Background: an electronics box in a boat's hull has a flat, clear lid, which must keep water out to IP67.

- The box's outline is 140 x 196 mm with 8 mm corners. A groove follows it, from 4.5 mm inside that line to 0.5 mm outside, 2.7 mm deep.
- The lid closes hard on the rim either side of the groove.
- Eight M3 screws pull it down, 4 mm outside the outline and up to about 120 mm apart. They can't press hard without bowing the lid.
- The lid comes off for service, and the seal must stay in the box.
- Damp, salty air and occasional flooding.
- 60 boxes a year.

The screws are small and far apart, so the seal has to close under light pressure. That rules out solid rubber, and so does the groove: a 4 x 4 mm section has 16 mm² to fit into 5 x 2.7 = 13.5 mm². Closed-cell EPDM sponge gives up the difference in its own cells.

The ring is 4 mm thick, so the lid squeezes it by a third and then lands on the rim, which sets the squeeze whatever the screw torque. It is 4 mm wide, with half a millimetre free on each side to spread into.

I laser-cut it from sheet in one piece, 140 x 196 mm outside with 8 mm corners. A strip laid in the groove would need a joint, and the joint is where it would leak. It is glued to the groove's floor, so it stays put when the lid is off.

CAD program (CadQuery, mm):

```python
"""Box gasket."""

import cadquery as cq

GASKET_T = 4
BOX = (140, 196, 48)
BOX_GASKET = (-4, 0)


def box_block(outward):
    return (
        cq.Workplane("XY")
        .rect(BOX[0] + 2 * outward, BOX[1] + 2 * outward)
        .extrude(GASKET_T)
        .edges("|Z")
        .fillet(8 + outward)
    )


inner, outer = BOX_GASKET
gasket = box_block(outer).cut(box_block(inner))

result = gasket
```
